Background: a robot's forearm castings leave one side open for a wrist drive and its wires. This part closes it. The datum is the wrist centre, with x toward the cover and y along the forearm.

1. The castings end on a smooth face through (x, y) = (62, -210), (66, -165), (78, -110), (76, -55), (62, -5) and (55, 30). It falls away by 1.5° to both sides of z = 0.
2. They offer four M3 threads along x, on 10 mm spot faces 1.5 mm below that face, at y = -150, z = ±8 and y = -58, z = ±9.
3. The drive, 62 mm across, ends at x = 98; wires loop to x = 115.
4. The outside continues the castings' skin.
5. A light-coloured inlay, 1.6 mm thick, is taped on: 70 mm round at the wrist with a 32 mm wide tail to y = -184. A notch in the tail's +z edge, from y = -140 to y = -74, reaches down to z = -1. The inlay has to hide the screws.
6. A stick-on cable clip, 20 × 12 mm, needs bare skin at y = -107, z = 7.
7. Indoors, with knocks; 2,000 a year.

A large curved lid without joint loads suits moulded PC-ABS: it is light, tough and coloured right through.

The wall is 3.5 mm thick. That leaves 1.8 mm under the inlay's recess, which is 1.7 mm deep and, with its draft, wider than the inlay. Outside the recess the full wall stands up to knocks. The recess follows the notch in the inlay's tail, so the cable clip sticks to the cover itself and not to a taped piece.

Four round bosses carry the screws. Their wells open into the recess and have 2.5 mm floors, so the heads lie deep and the inlay covers them. To reach the wires, a fitter peels off the inlay and undoes four screws.

The underside follows the castings' sloping face with a 0.2 mm gap, so the bosses seat before the rim does. Wells, bosses and recess all point along x, so the mould opens that way without slides.

The model, in build123d:

```python
"""Forearm cover."""

import math
from bisect import bisect
from functools import cache
from itertools import accumulate, pairwise
from build123d import *

O = (0, 0, 0)
X = (1, 0, 0)
Y = (0, 1, 0)
Z = (0, 0, 1)


class Sizes:
    def __init__(self, **sizes):
        vars(self).update(sizes)


UPPER_ARM = 316
FOREARM = 384
SHOULDER_SEAM = 192
WRIST_SEAM = 18
ELBOW_SEAM = UPPER_ARM - SHOULDER_SEAM
FOREARM_SEAM = FOREARM - ELBOW_SEAM
COLLAR_FROM = 3
FRONT_BEARING = (20, 32, 7)
STAR = Sizes(root=18, tip=21.7, thick=2, spokes=6, hole=2.6, holes=14.5, hub=11.5, length=5.2, nose=0.4)
SHIELD = 7
SPACER = 5


def drive_sizes(**given):
    s = Sizes(**given)
    s.race = -COLLAR_FROM - s.bearing[2]  # back of the crossed roller bearing
    s.cup = s.race - 2  # seat of the flexspline
    s.gear = s.cup - s.gear_length  # back of the gear
    s.hub = s.gear - 3 - FRONT_BEARING[2]  # where the rotor's hub meets the front bearing
    s.stack = s.hub + s.overhang  # front of the stator's laminations
    s.star = s.stack - s.stack_length - s.star_gap
    s.shield = s.star - STAR.thick - 0.5
    s.board = s.shield - SHIELD - SPACER
    return s


LARGE = drive_sizes(
    tag="L", collar=51.5, flats=50, bore=48.5, body=42.5, bearing=(60, 76, 8), inner=32.5, outer=35, ring_circle=45, ring_screws=12,
    gear_size=25, gear_mean=75, gear_r=42.5, gear_length=17, spline=7, cup_r=31.5, hub_circle=16, hub_screw=4, hub_screws=12, recess=26, floor=2, boss=5,
    cam=6.3, cam_r=22.6, cam_recess=3.5, cam_circle=15, cam_screw=3, cam_screw_length=6, cam_flange=18.5, flange_thick=3.5, cam_pilot=11,
    shoulder=11.5, lip=14, grommet=4.5, motor_r=34.5, rotor_r=23, stack_length=18, winding=(25, 33.5), end_turns=3, overhang=1.5, star_gap=1.5,
    tie_circle=39, tie_screw=3, tie_length=50, ties=12, rim=44, spokes=16, spoke=2, board_r=38, gauge_r=33, gauge_circle=29.3,
    leads=30, clamp_screw=4, clamp_at=48.5, torque=75, peak=110, speed=150, motor_torque=1.15, amps=6, slip=1.1)
SMALL = drive_sizes(
    tag="S", collar=40, flats=39, bore=37.5, body=31, bearing=(30, 55, 10), inner=20, outer=24, ring_circle=34, ring_screws=8,
    gear_size=17, gear_mean=27, gear_r=30, gear_length=12.5, spline=5, cup_r=21.5, hub_circle=11.5, hub_screw=3, hub_screws=12, recess=14.6, floor=1, boss=4,
    cam=5.8, cam_r=15.15, cam_recess=0, cam_circle=12.25, cam_screw=2, cam_screw_length=8, cam_flange=14.5, flange_thick=2.4, cam_pilot=9.5,
    shoulder=11, lip=15, grommet=3.6, motor_r=25, rotor_r=14.5, stack_length=8, winding=(18, 24), end_turns=3.5, overhang=0, star_gap=4,
    tie_circle=27.5, tie_screw=3, tie_length=40, ties=8, rim=30, spokes=12, spoke=1.2, board_r=31, gauge_r=27, gauge_circle=17,
    leads=23.6, clamp_screw=3, clamp_at=37.5, torque=12, peak=37, speed=180, motor_torque=0.3, amps=2, slip=0.3)
LINK_R = 55
WRIST_R = 45
DRAFT = 1.5
SKIRT = 3
LEAN = 0.15
CLAMP_ROW = 14.5
ARM = Sizes(knee=-234, cone=(61, -144, 0), cone_r=26, half=31, hub=47, crown=(-330, 45, 0), crown_r=458, belly=(-130, -80, 0), belly_r=180, edge=22, opening=38,
            split=((84, -240), (62, -210), (66, -165), (78, -110), (76, -55), (62, -5), (55, 30), (52, 70)), screws=((-150, 8), (-58, 9)))
COVER_GAP = 0.2
WELL_FLOOR = 2.5
INLAY = Sizes(r=35, half=16, length=184, notch=(-140, -74), thick=1.6)
COVER_STATIONS = tuple((x, y, a, a) for x, y, a in ((20, -228, 0), (36, -190, -6), (56, -140, -8), (66, -90, 0), (60, -40, 8), (52, -8, 42), (44, 0, 88)))


def unit(x, y, z):
    size = math.sqrt(x * x + y * y + z * z) or 1
    return x / size, y / size, z / size


def polar(r, angle):
    return r * math.cos(math.radians(angle)), r * math.sin(math.radians(angle))


def flat(at, normal):
    """All that lies behind a plane."""
    n = unit(*normal)
    return lambda p: ((p[0] - at[0]) * n[0] + (p[1] - at[1]) * n[1] + (p[2] - at[2]) * n[2], n)


def rod(a, b, ra, rb, endless=False):
    """A cone from radius ra at a to rb at b, with ball ends."""
    length, u = math.dist(a, b), unit(*(q - p for p, q in zip(a, b)))
    taper = (rb - ra) / length
    lead = taper / math.sqrt(1 - taper * taper)

    def form(p):
        x, y, z = p[0] - a[0], p[1] - a[1], p[2] - a[2]
        t = x * u[0] + y * u[1] + z * u[2]
        t += lead * math.sqrt(max(x * x + y * y + z * z - t * t, 0))
        t = t if endless else min(max(t, 0), length)
        x, y, z = x - t * u[0], y - t * u[1], z - t * u[2]
        return math.sqrt(x * x + y * y + z * z) - ra - taper * t, unit(x, y, z)
    return form


def barrel(at, along, r):
    return rod(at, tuple(p + q for p, q in zip(at, along)), r, r, endless=True)


def outside(form):
    def rest(p):
        d, n = form(p)
        return -d, (-n[0], -n[1], -n[2])
    return rest


def joined(one, other, r):
    """Both forms, with a fillet of radius r where they meet."""
    def form(p):
        (d, m), (e, n) = one(p), other(p)
        c = max(m[0] * n[0] + m[1] * n[1] + m[2] * n[2], -0.8)
        a, b = r - d - c * (r - e), r - e - c * (r - d)
        if a <= 0 or b <= 0 or c > 0.99999:
            return (d, m) if d < e else (e, n)
        return r - math.sqrt(a * a + b * b + 2 * a * b * c) / (1 - c * c), unit(*(a * i + b * j for i, j in zip(m, n)))
    return form


def trimmed(one, other, r):
    """What both forms share, with its edge rounded to r."""
    return outside(joined(outside(one), outside(other), r))


def on_skin(form, start, way, depth=0.0):
    """Where a line from inside comes within depth of the skin."""
    t = 0
    for _ in range(80):
        p = (start[0] + t * way[0], start[1] + t * way[1], start[2] + t * way[2])
        d, n = form(p)
        if abs(d + depth) < 1e-4:
            break
        t += max(min(-(d + depth) / max(n[0] * way[0] + n[1] * way[1] + n[2] * way[2], 0.5), 10), -3)
    return p


def spaced(places, steps, count):
    """count places at equal distances, where steps are the distances between the given ones."""
    run, out = [0, *accumulate(steps)], []
    for k in range(count):
        s = run[-1] * k / (count - 1)
        i = min(bisect(run, s), len(steps)) - 1
        out.append(places[i] + (places[i + 1] - places[i]) * (s - run[i]) / steps[i])
    return out


@cache
def flowing(form, stations, depth=0.0, side=1, sections=40, points=23):
    """A loft through the form's sections, depth under its skin. A station is (x, y, first heading, last heading).
    side 1 or -1: the half above or below z = 0, reaching SKIRT past it. side 0: the half toward the first heading."""
    for _ in range(4):
        stations = [stations[0], *(tuple(p + (q - p) * f for p, q in zip(a, b)) for a, b in pairwise(stations) for f in (0.25, 0.75)), stations[-1]]

    def drafted(p):
        high = p[2] * side
        d, n = form((p[0], p[1], side * max(high, 0)))
        return d + LEAN * (1 - math.exp(-high / 6)), n

    def spot(s, turn):
        i = min(int(s), len(stations) - 2)
        x, y, first, last = (p + (q - p) * (s - i) for p, q in zip(stations[i], stations[i + 1]))
        a, b, (c, up) = polar(1, first), polar(1, last), polar(1, turn)
        if not side:
            return on_skin(form, (x, y, 0), (a[0] * up, a[1] * up, c), depth)
        way = (*((p + q + (p - q) * c) / 2 for p, q in zip(a, b)), side * up * math.dist(a, b) / 2)
        return on_skin(drafted, (x, y, -side * SKIRT), way, depth)

    places = [k * (len(stations) - 1) / 120 for k in range(121)]
    marks = [[spot(s, turn) for turn in range(0, 181, 45)] for s in places]
    turns, wires = range(0, 181, 4), []
    for s in spaced(places, [max(map(math.dist, a, b)) for a, b in pairwise(marks)], sections):
        steps = [math.dist(a, b) for a, b in pairwise(spot(s, turn) for turn in turns)]
        row = [Vector(spot(s, turn)) for turn in spaced(turns, steps, points)]
        wires.append(Wire([Edge.make_spline(row, parameters=list(range(points)))]))
    hull = Shell.make_loft(wires).face()
    arches = [min(hull.edges(), key=lambda edge: (edge @ 0.5 - wire @ 0.5).length) for wire in (wires[0], wires[-1])]
    sills = [Edge.make_line(arch @ 0, arch @ 1) for arch in arches]
    rails = [edge for edge in hull.edges() if edge not in arches]
    bottom = Face(Wire(rails + sills)) if side else Face.make_surface_from_curves(*rails)
    return Solid(Shell([hull, bottom, *(Face(Wire(end)) for end in zip(arches, sills))]))


def eased(points):
    """An outline of (r, z); a third number breaks that corner by so much."""
    out = []
    for before, p, after in zip(points[-1:] + points[:-1], points, points[1:] + points[:1]):
        if len(p) == 2:
            out.append(p)
        else:
            out += [tuple(a + (b - a) * p[2] / math.dist(p[:2], q[:2]) for a, b in zip(p[:2], q)) for q in (before, after)]
    return out


def section(points):
    with BuildSketch(Plane.XZ) as outline:
        Polygon(*eased(points), align=None)
    return outline.sketch


def turned(points):
    with BuildPart() as part:
        revolve(section(points), Axis.Z)
    return part.part


def post(r, z0, z1, draft=DRAFT):
    """A cone of radius r at z0 that widens toward z1."""
    return turned([(0, z0), (r, z0), (r + abs(z1 - z0) * math.tan(math.radians(draft)), z1), (0, z1)])


def forearm_form():
    s, knee = ARM, (0, ARM.knee, 0)
    column = joined(rod((0, -2 * FOREARM_SEAM, 0), knee, LINK_R, LINK_R), rod(knee, s.cone, LINK_R, s.cone_r), 30)
    keyhole = joined(rod((0, s.knee + s.half, 0), O, s.half, s.half), barrel(O, X, s.hub), 60)

    def plan(p):
        d, n = keyhole((0, p[1], p[2]))
        return d + (p[0] - 55) * 0.035, n
    arm = trimmed(trimmed(plan, barrel(s.crown, Z, s.crown_r), s.edge), outside(barrel(s.belly, Z, s.belly_r)), s.edge)
    hub = trimmed(rod((WRIST_SEAM, 0, 0), (52, 0, 0), WRIST_R - 0.5, s.hub, endless=True), flat((70, 0, 0), X), 20)
    return joined(joined(column, arm, 14), hub, 12)


def seam(at, inward, across=Z):
    """A seam's plane: z points into the link, y along the way the halves close."""
    return Plane(at, Vector(across).cross(Vector(inward)), inward)


def level(x, y, heading=0):
    return x, y, heading, heading + 180


def both_sides(s, y, x=0):
    return [(x + way * s.clamp_at, y, s.clamp_screw) for way in (1, -1)]


FOREARM_LINK = Sizes(
    forms=dict.fromkeys((1, -1), forearm_form()), detail=(64, 25),
    stations=(level(0, -266), level(0, -240), level(22, -195, -14), level(64, -140, -14), level(76, -90), level(76, -50, 6), level(76, -14, 42), level(48, 0, 72), level(26, 0, 88), level(12, 0, 90)),
    seams=((seam((0, -FOREARM_SEAM, 0), Y), LARGE), (seam((WRIST_SEAM, 0, 0), X), SMALL)),
    screws=(*both_sides(LARGE, CLAMP_ROW - FOREARM_SEAM), (2, -168.5, 4), (55, -85, 3), (WRIST_SEAM + CLAMP_ROW, 40, 3), (WRIST_SEAM + CLAMP_ROW, -40, 3)), blind={1: (2, 3)})


def lofted(faces, ruled=False):
    return Solid.make_loft([face.outer_wire() for face in faces], ruled)


def under_cover(shift=0.0):
    """All that lies on the castings' side of the cover's seat, which is a shallow roof for draft."""
    def rim(z):
        line = Edge.make_spline([Vector(x - shift - abs(z) * math.tan(math.radians(DRAFT)), y, z) for x, y in ARM.split])
        return Wire([line, *Wire.make_polygon([line @ 1, (-90, 70, z), (-90, -290, z), (82, -290, z), line @ 0], close=False).edges()])
    return Solid.make_loft([rim(z) for z in (-80, 0, 80)], ruled=True)


def cover_seat_x(y):
    line = Edge.make_spline([Vector(p) for p in ARM.split])
    return round(min((line @ (k / 400) for k in range(401)), key=lambda p: abs(p.Y - y)).X, 1)


SPOT_DEPTH = 1.5
COVER_SCREWS = [(cover_seat_x(y) - SPOT_DEPTH, y, z) for y, z in ARM.screws]


def screw_well(floor, top, bottom=-1):
    """A moulded well for an M3 head, with its hole."""
    return turned([(0, bottom), (1.7, bottom), (1.8, floor), (3.1, floor), (3.1 + (top - floor) / 60, top), (0, top)])


def inlay_outline(grow, x):
    """The keyhole of the forearm's inlay, with the notch in its upper edge, across the arm at x."""
    s = INLAY
    with BuildSketch() as outline:
        Circle(s.r)
        with Locations((-s.length / 2, 0)):
            SlotOverall(s.length, 2 * s.half)
        fillet([v for v in outline.vertices() if abs(math.hypot(v.X, v.Y) - s.r) < 0.01 and v.X < -1], 50)
        Polygon((s.notch[0] - 2, s.half + 3), (s.notch[0] + 12, -1), (s.notch[1] - 12, -1), (s.notch[1] + 2, s.half + 3), align=None, mode=Mode.SUBTRACT)
        fillet([v for v in outline.vertices() if s.notch[0] - 3 < v.X < s.notch[1] + 3], 4)
        offset(amount=grow)
    return Plane((x, 0, 0), Y, X) * outline.face()


def inlay_prism(grow, draft):
    return lofted([inlay_outline(grow + 0.01, 70), inlay_outline(grow + draft, 135)], ruled=True)


def cover_skin(depth):
    return flowing(FOREARM_LINK.forms[1], COVER_STATIONS, depth, 0, 48, 27)


def forearm_cover_moulding():
    places = [Plane((x, y, way * z), z_dir=X) for x, y, z in COVER_SCREWS for way in (1, -1)]
    recess = inlay_prism(0.2, 0.8) - cover_skin(INLAY.thick + 0.1)
    return Sizes(outer=cover_skin(0), room=cover_skin(INLAY.thick + 1.9), bosses=[place * post(4.6, 0, 60, 1) for place in places],
                 pockets=[recess + [place * screw_well(WELL_FLOOR, 62) for place in places]])


m = forearm_cover_moulding()
with BuildPart() as cover:
    add(m.outer)
    add(m.room + under_cover(-COVER_GAP) - m.bosses, mode=Mode.SUBTRACT)
    add(m.pockets, mode=Mode.SUBTRACT)

result = cover.part
```
